Job: let the train of a lever watch escape one beat at a time, 21,600 beats an hour, on an arbor that turns 720 times an hour.

The arbor has a 0.612 mm seat and a 0.8 mm shoulder; heights count from that shoulder towards the dial. The fork's staff stands 2.65 mm away. Its two ruby stones catch the teeth 60 degrees apart, seen from this axis, and their locking faces lean 14 degrees from the tooth's radius to draw the fork in. The stones reach from -0.18 to 0.12. The fork's body lies below -0.06, the hub of its guard finger lies above 0.20 and reaches to 2.15 mm from this axis, and a train wheel turns above 0.22.

Torque is at most 0.002 N mm. The wheel must start and stop six times a second for years, with a trace of oil on the stones. Yearly need: 500,000.

Each tooth gives two beats, so 21,600/720/2 = 15 teeth. Stones 60 degrees apart then span two and a half teeth. For a straight layout the tips belong at 2.65 x cos 30 = 2.3 mm radius.

Only the tip should touch a locking face. The tooth's front therefore leans back about 19 degrees from the radius, 5 more than the stone's 14. The tip ends in a flat of one degree, 0.04 mm wide.

The force at a tip is under 1 mN, so wear and inertia count, not strength. I blank the wheel from hard spring steel, 0.12 mm thick, which leaves 0.10 mm to the train wheel, 0.08 to the guard finger and 0.06 to the fork. Four 0.3 mm spokes and a thin rim, open inside 1.5 mm radius, keep it light. The bore is reamed to 0.60 mm for a 0.012 mm press, as hard strip gives little.

The part in CadQuery (millimetres):

```python
"""Escape wheel. Heights run towards the dial from the movement's dial seat, so the arbor's shoulder lies at -1.92."""

from math import cos, radians, sin
import cadquery as cq


def polar(r, angle):
    return r * cos(radians(angle)), r * sin(radians(angle))


ESCAPE_TEETH = 15  # 21,600 beats an hour
WHEEL_BORE = 0.6
ESCAPE_WHEEL = (-1.92, -1.8)
ESCAPE_R = 2.3


def star(count, *corners):
    """Teeth of straight flanks; a corner is (radius, angle)."""
    return [polar(r, a + k * 360 / count) for k in range(count) for r, a in corners]


def wheel(rim, span, hole, spokes):
    """A flat wheel; spokes are (width, radius under the rim), four in a cross."""
    width, r = spokes
    thickness = span[1] - span[0]
    plane = cq.Workplane("XY", origin=(0, 0, span[0]))
    hub = plane.circle(hole / 2 + width).extrude(thickness)
    cross = (
        plane.rect(2 * r, width).extrude(thickness)
        .union(plane.rect(width, 2 * r).extrude(thickness))
    )
    return (
        plane.polyline(rim).close().extrude(thickness)
        .cut(plane.circle(r).extrude(thickness))
        .union(cross)
        .union(hub)
        .cut(plane.circle(hole / 2).extrude(thickness))
    )


rim = star(ESCAPE_TEETH, (1.85, -13), (ESCAPE_R, -1), (ESCAPE_R, 0), (1.85, -5))

result = wheel(rim, ESCAPE_WHEEL, WHEEL_BORE, (0.3, 1.5))
```
